A drone's 15 kg battery needs a closure that seals the cells' room, hangs the pack on two guides and carries handle, plug and lid. From the middle of the 288 x 110 mm case, x lengthwise, the case has M5 threads at (±138.5, ±47), sealant on its rim and, for the guides, grooves in its ends down to x = ±136.5 within y = ±31; self-clinching handle standoffs with 7.2 mm shanks stand at (±60, 0), 26 mm grommets at (0, -6) and (±29.5, 25), an M12 vent at (98, -34), M4 screws at (±16, 68) and (±36.5, 68), and the plug's 56 x 18 collar at (0, 100) between M5 screws at x = ±36. The guides' tops span x = ±142.5 to ±149 within y = ±25, a latch at x = 42 hooks over an edge at y = 128, air must enter ducts between y = ±46.3 and ±52.6, hard landings put 450 N on the guides, and 200 a year are built for wet use.

Everything here lies in one plane, so a flat plate does it: 2.5 mm 5052 aluminium, cut by laser with all its holes in one go, tumbled to take off the burr and powder coated against the wet. The two 7.2 mm holes and the metal round them are masked from the powder, for the standoffs clinch into bare aluminium.

Two ears, 52 mm wide, reach out to x = ±148.5 and rest on the guides. A hard landing puts 225 N on each and pushes it up off the case, so the plate's end bends between the screws at y = ±47. With the load spread over y = ±25 and a strip 30 mm wide to take it, the bending stress is 112.5 × (47 - 12.5) / (30 × 2.5² / 6) = 124 MPa. That is below the 160 MPa that 5052 bears at least in temper H32, which the sheet must therefore have.

The seal does not bear it, though. The middle of that strip rises 225 × (8 × 94³ - 4 × 94 × 50² + 50³) / (384 × 70000 × 30 × 2.5³ / 12) = 1.2 mm, which tears the sealant off the case's end, so the plate as drawn does not keep the cells' room shut after a hard landing. An aluminium bar 10 mm wide and 10 mm high must be laid across each end, on the plate and inside the lid, under the same two screws, which become M5 x 20. It is 10 × 10³ / (30 × 2.5³) = 21 times as stiff as the strip and keeps the rise to 0.06 mm.

A tongue 112 mm wide runs back to y = 128. It carries the plug, and its straight end is the edge for the latch.

Four slots, each 68 × 5.4 mm, open the two ducts. They lie outside the cells' room, so air and water pass without entering it. The collar's opening has 0.3 mm of room all round. The outline's corners are rounded 4 mm.

CAD program (build123d, mm):

```python
"""Battery top."""

from build123d import *

LEFT = -1
RIGHT = 1
SIDES = (LEFT, RIGHT)
BOTH = (-1, 1)
CLEAR = {2: 2.4, 3: 3.4, 4: 4.5, 5: 5.5, 6: 6.6, 8: 9}
WALL = 2.5
SHEET = 2.5
DECK_HOLE = 26
PLUG_Y = 292
BAR_T = 3
BATTERY_AT = (0, 192, 262)
BATTERY_X = 144
BATTERY_Y = 55
BATTERY_H = 310
CELL = (12.8, 90, 284)
LINER_T = 0.8
GROOVE_X = 136.5
PANEL_T = 0.8
ROOM_Y = CELL[1] / 2 + LINER_T
FIN_H = 6.3
CELL_WALL_T = 0.5  # the fins back it
DUCT_Y = ROOM_Y + CELL_WALL_T
PANEL_Y = DUCT_Y + FIN_H + PANEL_T / 2
DUCT_INLETS = ((-94, 94), 68)
DUCT_SLOT = 5.4
BATTERY_PORTS = [(a * 138.5, b * 47) for a in BOTH for b in BOTH]
LID_X = BATTERY_X + WALL
HANDLE_X = 60
PLUG_SCREWS = (-36, 36)
LID_SCREWS = [(s * 36.5, 68) for s in SIDES]
BREATHER_AT = (98, -34)
BMS_SCREWS = [(s * 16, 68) for s in SIDES]
PACK_BAR_X = 28
PACK_BAR_Y = 25
PLUG_COLLAR = (56, 18)
SENSE_AT = (0, -6)
GUIDE_STOCK = 12
LEDGE = (BATTERY_AT[1] + 128, BATTERY_AT[2] + BATTERY_H + SHEET)  # y and z, in the drone's axes, of the edge over which the latch snaps
Z = Vector(0, 0, 1)


def outline(corners, radius=0):
    """A face through corners (x, y) or (x, y, own radius), rounded, with its normal along +z."""
    face = Face(Wire.make_polygon([c[:2] for c in corners]))
    for c in corners:
        if r := c[2] if len(c) > 2 else radius:
            face = face.fillet_2d(r, [face.vertices().sort_by_distance((*c[:2], 0))[0]])
    return face if face.normal_at().Z > 0 else -face


def mirrored(half):
    """Corners of a whole outline from those at +x."""
    return half + [(-c[0], *c[1:]) for c in half[::-1]]


def cut(*tools):
    add(tools, mode=Mode.SUBTRACT)


def pierce(spots, d):
    """Takes round holes out of the sketch in hand."""
    cut(*[Face(Wire.make_circle(d / 2, Plane((x, y, 0)))) for x, y in spots])


def duct_slots(xs, length):
    """Takes the ducts' mouths out of the sketch in hand."""
    cut(*[Pos(x, k * (PANEL_Y - PANEL_T / 2 - 0.2 - DUCT_SLOT / 2)) * outline(mirrored([(length / 2, -DUCT_SLOT / 2), (length / 2, DUCT_SLOT / 2)]), 2) for x in xs for k in BOTH])


PLUG_OFFSET, STANDOFF_HOLE = PLUG_Y - BATTERY_AT[1], 7.2
PACK_GROMMETS = [SENSE_AT, *[(s * (PACK_BAR_X + BAR_T / 2), PACK_BAR_Y) for s in SIDES]]


def battery_top_face():
    """It shuts the cells' room, and its ears rest on the guides."""
    ear = GROOVE_X + GUIDE_STOCK
    with BuildSketch() as top:
        add(outline(mirrored([(LID_X, -BATTERY_Y), (LID_X, -34), (ear, -26), (ear, 26), (LID_X, 34), (LID_X, BATTERY_Y), (56, BATTERY_Y), (56, LEDGE[0] - BATTERY_AT[1])]), 4))
        pierce(BATTERY_PORTS + [(x, PLUG_OFFSET) for x in PLUG_SCREWS], CLEAR[5])
        pierce([(s * HANDLE_X, 0) for s in SIDES], STANDOFF_HOLE)
        pierce(BMS_SCREWS + LID_SCREWS, CLEAR[4])
        pierce(PACK_GROMMETS, DECK_HOLE)
        pierce([BREATHER_AT], 12.2)
        duct_slots(*DUCT_INLETS)
        with Locations((0, PLUG_OFFSET)):
            RectangleRounded(PLUG_COLLAR[0] + 0.6, PLUG_COLLAR[1] + 0.6, 3.3, mode=Mode.SUBTRACT)
    return top.sketch


face = battery_top_face()
thickness = SHEET

with BuildPart() as part:
    extrude(face, thickness, dir=Z)

result = part.part
```
